Reagents wait in a cold block on a laboratory robot's deck. The block must hold ten 2 mL tubes, 10.8 mm across, at 4 °C, and let them be lifted out by hand.

Interfaces, from the centre of the cooling surface, z up:

- Two thermoelectric elements, 40 x 40 mm each, touch the underside at z 0. Their centres are 22 mm either side of the middle, along y.
- A clamping collar surrounds the block. Its cavity is 44.4 x 86.4 mm. Its window above is 30.6 x 76.6 mm, and its top is at z 15.5.
- The collar presses down through a seal whose underside is at z 9.5, with 800 N in all.
- A temperature probe, 2 x 12 mm, and a thermal fuse, 4 x 8.5 mm, go in from the +x side near the middle, where their wires rise.
- Condensation wets the block.

Yearly need: 450.

Cooling wants a short metal path from the elements to every tube. Aluminium 6061 conducts well and mills quickly; anodising protects it from condensation. At 450 a year milling from bar needs no tooling.

The foot is a flange, 44 x 86 mm and 9.5 mm thick. It covers both elements, spreads the 800 N over them and gives the collar a ledge to press on. The body above is 30 x 76 mm, which leaves 0.3 mm to the collar's window all round. It rises to z 25.5, 10 mm above the collar, so tubes are easy to grasp.

Ten holes stand in two rows, 14 mm apart, at 14.5 mm pitch. They are 11 mm across, 0.2 mm over the tube, and 15 mm deep with a drilled point. The thinnest wall is 2.5 mm, and 7.2 mm of metal stays below the points. A full tube stands partly above the metal, so 4 °C needs a test.

Probe and fuse have blind holes of 2.2 and 4.2 mm, halfway up the flange and below the tubes.

The model, in CadQuery:

```python
"""Tube block. Here z = 0 is the deck's top; the underside, which is z 0 in the brief, lies at z = -7.53."""

import math
import cadquery as cq

POINT = math.tan(math.radians(31))  # a 118 degree drill's point, over its radius
PLATE_10 = 9.53

WELL_BODY = (15, 38)
WELL_TOP = 18
BLOCK_FLANGE = (22, 43)
FLANGE_TOP = 2
PELTIER_T = 4
SINK_TOP = -PLATE_10 - 2
LOW = SINK_TOP + PELTIER_T


def block(size, low, high):
    return (
        cq.Workplane("XY", origin=(0, 0, low))
        .rect(2 * size[0], 2 * size[1])
        .extrude(high - low)
        .edges("|Z")
        .fillet(4)
    )


metal = block(BLOCK_FLANGE, LOW, FLANGE_TOP).union(block(WELL_BODY, FLANGE_TOP, WELL_TOP))

# thermistor and thermal fuse
for y, d, depth in ((0, 2.2, 13), (7, 4.2, 9)):
    probe = (
        cq.Workplane("XY", origin=(BLOCK_FLANGE[0], y, (LOW + FLANGE_TOP) / 2))
        .polyline([(0, 0), (0, d / 2), (-depth, d / 2), (-depth - POINT * d / 2, 0)])
        .close()
        .revolve(360, (0, 0), (1, 0))
    )
    metal = metal.cut(probe)

# 2 mL tubes
d, depth, lead = 11, 15, 0.4
tube = (
    cq.Workplane("XZ", origin=(0, 0, WELL_TOP))
    .polyline([
        (0, 0),
        (d / 2 + lead, 0),
        (d / 2, -lead),
        (d / 2, -depth),
        (0, -depth - POINT * d / 2),
    ])
    .close()
    .revolve(360, (0, 0), (0, 1))
)
tubes = cq.Workplane("XY").rarray(14, 14.5, 2, 5).eachpoint(lambda loc: tube.val().moved(loc))

result = metal.cut(tubes)
```
